We need the toothed shaft that pushes a fraction collector's boom in and out. The boom is a stainless gear rack, 20 mm wide, module 1, 20 degrees. It also travels sideways along your shaft and must stay in mesh all the way.

Take x along the shaft from the machine's centre.
- Bearings: bore 5, 4 wide, inner faces at x = ±188.5.
- Rack: its middle runs from x = -170 to +178. Its pitch line is 9 mm from the shaft's axis.
- Drive: a toothed pulley, bore 5, fills x = -188 to -175. From x = -181.4 on it is only a hub, 14 mm across, and the rack passes 1 mm clear of that. Its M3 set screw is at x = -178.

The peak force at the teeth is 50 N, at up to 100 mm/s. The motor starts and stops the shaft at every row, so keep its inertia low. It runs dry, indoors. 600 a year.

A pitch radius of 9 mm at module 1 gives 18 teeth. They run from x = -175, against the pulley, to 187.5. At the far left 15 of the rack's 20 mm are in mesh, which I accept.

Aluminium keeps the toothed length near 0.25 kg; steel would be almost three times that. Hard anodising protects the flanks against the stainless rack, with the journals masked to keep their fit.

The root is 15.5 mm across. In mid-span 50 N bends the shaft about 0.3 mm, mostly along the rack's travel, and the teeth are 2.25 mm deep. Beside the last teeth the 5 mm journal bends under 47 N x 15.5 mm, about 60 MPa, and carries 0.45 N m.

The bar is turned first, then hobbed from end to end. The hob runs out freely, because the journals and the 7 mm collar at the right bearing lie below the root. A short flat takes the set screw.

The part in CadQuery (millimetres):

```python
"""Pinion. As long as the traverse, so that the gear rack slides along it and stays in mesh. Its journals run in F695 bearings.
The shaft is drawn along z, which is the brief's x, with z = 0 at the machine's centre."""

from math import acos, cos, pi, radians, sin, tan
import cadquery as cq

SIDE_X = 189.5
SHAFT_FLAT = 2
PULLEY_L = 13
PULLEY_SET = 10
JOURNAL_D, COLLAR_D, SHIM = 5, 7, 0.5
BEARING_W = 4
BEARING_RIM = 1
BEARING_X = SIDE_X - BEARING_RIM
PULLEY_X = SHIM - BEARING_X
MODULE = 1
PINION_TEETH = 18
BACKLASH = 0.1
PITCH_R = MODULE * PINION_TEETH / 2
PINION_ENDS = (PULLEY_X + PULLEY_L, BEARING_X - 1)


def turned(points):
    """The solid of a half section of (radius, z) points."""
    return cq.Workplane("XZ").polyline(points).close().revolve(360, (0, 0, 0), (0, 1, 0))


def pinion_outline(z):
    """Involute teeth, 20 degrees; a tooth points along +x."""
    base, tip, root = PITCH_R * cos(radians(20)), PITCH_R + MODULE, PITCH_R - 1.25 * MODULE
    involute = lambda r: tan(acos(base / r)) - acos(base / r)
    half = lambda r: (pi * MODULE / 2 - BACKLASH) / (2 * PITCH_R) + involute(PITCH_R) - involute(max(r, base))
    spot = lambda r, a: (r * cos(a), r * sin(a))
    radii, step = [base + (tip - base) * k / 4 for k in range(5)], 2 * pi / PINION_TEETH
    outline = cq.Workplane("XY", origin=(0, 0, z)).moveTo(*spot(root, -half(root)))
    for a in (k * step for k in range(PINION_TEETH)):
        outline = (
            outline.lineTo(*spot(base, a - half(base)))
            .spline([spot(r, a - half(r)) for r in radii[1:]], includeCurrent=True)
            .threePointArc(spot(tip, a), spot(tip, a + half(tip)))
            .spline([spot(r, a + half(r)) for r in radii[-2::-1]], includeCurrent=True)
            .lineTo(*spot(root, a + half(root)))
            .threePointArc(spot(root, a + step / 2), spot(root, a + step - half(root)))
        )
    return outline.close()


SHAFT_END, SHAFT_BREAK, FLAT_L = BEARING_X + BEARING_W, 0.3, 5


def set_screw_flat():
    return (
        cq.Workplane("XY", origin=(SHAFT_FLAT, 0, PULLEY_X + PULLEY_SET))
        .box(JOURNAL_D, JOURNAL_D, FLAT_L, centered=(False, True, True))
    )


(left, right), r = PINION_ENDS, JOURNAL_D / 2
shaft = turned([(0, -SHAFT_END), (r - SHAFT_BREAK, -SHAFT_END), (r, SHAFT_BREAK - SHAFT_END), (r, right), (COLLAR_D / 2, right), (COLLAR_D / 2, BEARING_X),
                (r, BEARING_X), (r, SHAFT_END - SHAFT_BREAK), (r - SHAFT_BREAK, SHAFT_END), (0, SHAFT_END)])

result = shaft.union(pinion_outline(left).extrude(right - left)).cut(set_screw_flat())
```
